The front of a robot's beam must be closed between two arms that slide along it. Measure heights from the bench and depths forward from the beam's middle plane. The lower arm fills 438 to 448 mm in height, the upper one 526 to 536 mm. Behind the cover a carriage runs with its face at 46 mm, and in front the edge of another cover passes at 54 mm. That cover stops 18 mm short of the heads of the end screws, which stand 2.2 mm high. Fixing is only at the ends, on plates whose faces lie at 48.8 mm. Their M4 threads are 295 mm either side of centre, at heights 458 and 515 mm. The columns stand 600 mm apart. It carries no load but helps to keep out dust and fingers. Annual quantity: 200.

The cover has moving parts on all sides and can't have deep stiffening lips, so its thickness must keep it straight over 590 mm. A flat aluminium sheet of 3 mm is about five times as stiff as 1.2 mm steel.

It is 73 mm high, from 450 to 523 mm, which leaves 2 mm to the lower arm and 3 mm to the upper. Its back lies 2.8 mm from the carriage and its front 2.2 mm from the passing cover. The length is 599.4 mm, with a 4.5 mm hole near each corner.

About 7 N at mid-span would still press it onto the carriage, so it is a screen and not a hand rest. It is laser cut, its edges are broken, and it is powder coated. There is nothing to bend.

The model, in FreeCAD:

```python
"""Fascia. The fixed front cover between the two slots that the carriage reaches through."""

import FreeCAD as App
import Part
from FreeCAD import Vector

FRONT = Vector(0, -1, 0)
BOTH = (-1, 1)
CLEAR = {3: 3.4, 4: 4.5, 5: 5.5, 6: 6.6, 8: 9.0}
THIN = 1.2
SEAM = 0.3
EDGE_BREAK, SHORT_EDGE = 0.25, 30  # covers too large to tumble have their cut edges broken before they are coated
BASE_HALF = 300
BRIDGE_HALF = 50
END_PLATE_T = 10
COVER_SCREW_X = BASE_HALF - END_PLATE_T / 2
FASCIA_T = 3
FASCIA_ZS = (450, 523)
FASCIA_SCREW_ZS = (458, 515)


def block(xs, ys, zs):
    return Part.makeBox(xs[1] - xs[0], ys[1] - ys[0], zs[1] - zs[0], Vector(xs[0], ys[0], zs[0]))


def break_edges(cover, size):
    """Chamfers a sheet's cut edges on both faces. Round holes stay square; the break on short edges is not drawn"""
    return cover.makeChamfer(size, [e for e in cover.Edges if e.Length > SHORT_EDGE])


def about(half, middle=0):
    return middle - half, middle + half


FASCIA_SCREWS = [(s * COVER_SCREW_X, -BRIDGE_HALF, z) for s in BOTH for z in FASCIA_SCREW_ZS]
edge_break = EDGE_BREAK

(low, high), y = FASCIA_ZS, -BRIDGE_HALF
cover = block(about(BASE_HALF - SEAM), (y + THIN - FASCIA_T, y + THIN), (low, high))
cover = cover.makeFillet(1, [e for e in cover.Edges if abs(e.Length - FASCIA_T) < 0.001])
cover = cover.cut([Part.makeCylinder(CLEAR[4] / 2, FASCIA_T, Vector(x, y + THIN, z), FRONT) for x, _, z in FASCIA_SCREWS])
cover = break_edges(cover, edge_break)

result = cover
Part.show(result)
```
